A gearmotor hangs on the drive shaft of a pallet deck, and an arm has to stop it from turning with the shaft. Taking the shaft's centre as datum, the gearbox face offers four M8 threads on an 80 mm circle, at 45° to the horizontal, around a turning hollow shaft of 45 mm diameter; the fixed point is 250 mm to the side and 73 mm up, where a rubber bush is pressed in that has a seat of 40 mm diameter and 14 mm length behind its collar. The brake can put 400 N m on it in either direction, at -30 to +40 °C, and 150 a year are needed.

All the forces lie in one plane, so a flat plate is enough: S235, laser-cut, 10 mm thick, so the bush's 14 mm seat reaches right through it.

The two centres are 260 mm apart, which turns 400 N m into 1,540 N at the bush. The outline is two round ends, 110 and 64 mm across, joined by straight tangents, so the arm is widest where it bends most. Just outside the bolts it is about 100 mm wide and sees 1,540 N × 205 mm = 316 N m, only 19 MPa.

The large end leaves 10.5 mm of steel outside the 9 mm bolt holes. The 50 mm hole in its middle clears the turning shaft by 2.5 mm all round. At the small end, a 12 mm ring surrounds the 40 mm bore and holds the bush's press fit.

The part in build123d (millimetres):

```python
"""Deck torque arm. About the deck shaft"""

import math
from collections import namedtuple
from build123d import *

CLEAR = {5: 5.5, 6: 6.6, 8: 9, 10: 11, 12: 13.5, 14: 15.5, 20: 22}  # ISO 273, medium
Gearmotor = namedtuple("Gearmotor", "bore key width back front below above offset d fins cowl stub")
DECK_GEAR = Gearmotor(30, (8, 7, 50, 4), 120, 70, 85, 70, 135, 10, 168, 155, 150, 10)
BUSH_D = 40
TORQUE_T = 10
SLOT_Z = (12, 60)
SHAFT_Y = 50
SHAFT_Z = -37
ARM_EYE, ARM_PCD, ARM_ENDS = (SHAFT_Y + 250, sum(SLOT_Z) / 2), 80, (110, 64)  # the bush's centre, from the same origin as SHAFT_Y and SHAFT_Z; the bolt circle; the diameters of the two ends
CUT = Mode.SUBTRACT
X, Y, Z = Vector(1, 0, 0), Vector(0, 1, 0), Vector(0, 0, 1)
BOTH = (-1, 1)


def at(x, y, z, up=Z, right=None):
    """A place whose own z points along up and whose own x along right."""
    return Plane((x, y, z), x_dir=right or (Y if abs(up.X) > 0.5 else X), z_dir=up).location


def rods(axis, spots, d, a, b, mode=Mode.ADD):
    """Cylinders along "x", "y" or "z" from a to b; spots give the other two coordinates in the order x, y, z."""
    k = "xyz".index(axis)
    with Locations(*[at(*p[:k], (a + b) / 2, *p[k:], (X, Y, Z)[k]) for p in spots]):
        Cylinder(d / 2, abs(b - a), mode=mode)


def drill(axis, spots, d, a=-3000, b=3000):
    rods(axis, spots, d, a, b, CUT)


def ring_of(pcd, count=4, start=45):
    return [(pcd / 2 * math.cos(a), pcd / 2 * math.sin(a)) for a in (math.radians(start + 360 * k / count) for k in range(count))]


eye = Vector(ARM_EYE[0] - SHAFT_Y, ARM_EYE[1] - SHAFT_Z)
big, small = (d / 2 for d in ARM_ENDS)
left, right = [eye.normalized().rotate(Axis.Z, s * math.degrees(math.acos((big - small) / eye.length))) for s in BOTH]
with BuildPart() as p:
    with BuildSketch():
        with BuildLine():
            Line(left * big, eye + left * small)
            ThreePointArc(eye + left * small, eye + eye.normalized() * small, eye + right * small)
            Line(eye + right * small, right * big)
            ThreePointArc(right * big, eye.normalized() * -big, left * big)
        make_face()
    extrude(amount=TORQUE_T, dir=Z)
    drill("z", [(0, 0)], DECK_GEAR.bore + 20)
    drill("z", ring_of(ARM_PCD), CLEAR[8])
    drill("z", [(eye.X, eye.Y)], BUSH_D)

result = p.part
```
